This short wall closes one end of a low box that shields load cells beneath a seat; it keeps fingers out and bears no weight. It is screwed to the ends of two upright bars, each 6.35 mm thick and 21 mm high, whose outer faces are 80 mm apart and whose M3 threads lie 14 mm above the plate they stand on, midway through each bar's thickness. The box's roof hangs 22 mm above that plate and moves slightly under load, so the wall must not reach it. The rig is used indoors, and eight of these walls are needed a year.

With no load to carry, the wall only has to cover the opening and stay flat between two screws. Aluminium sheet 1.52 mm thick does that and adds little to the box's length.

It is 80 mm wide, flush with the bars' outer faces, and 21 mm high like the bars, so the roof keeps its 1 mm gap all the way round.

Two 3.2 mm holes lie 36.8 mm either side of the middle, in line with the bars' threads. They fit the M3 screws closely, because only 1.6 mm of sheet is left outside each hole. Outline and holes come from one laser cut, with no bending or tapping, and the piece can be fitted either way round.

CAD program (CadQuery, mm):

```python
"""Sensor end, drawn lying flat: x runs across the box from the wall's middle, y is the height above the plate that the bars stand on, and z is the sheet's thickness."""

import cadquery as cq

SENSOR_W = 80
SENSOR_H = 21
SENSOR_WALL = 6.35
SENSOR_END_T = 1.52
SENSOR_BAR_Y = (SENSOR_W - SENSOR_WALL) / 2
END_SCREW_Z = 14
END_SCREWS, END_HOLE = [(way * SENSOR_BAR_Y, END_SCREW_Z) for way in (-1, 1)], 3.2

result = (
    cq.Workplane("XY")
    .center(0, SENSOR_H / 2)
    .rect(SENSOR_W, SENSOR_H)
    .center(0, -SENSOR_H / 2)
    .pushPoints(END_SCREWS)
    .circle(END_HOLE / 2)
    .extrude(SENSOR_END_T)
)
```
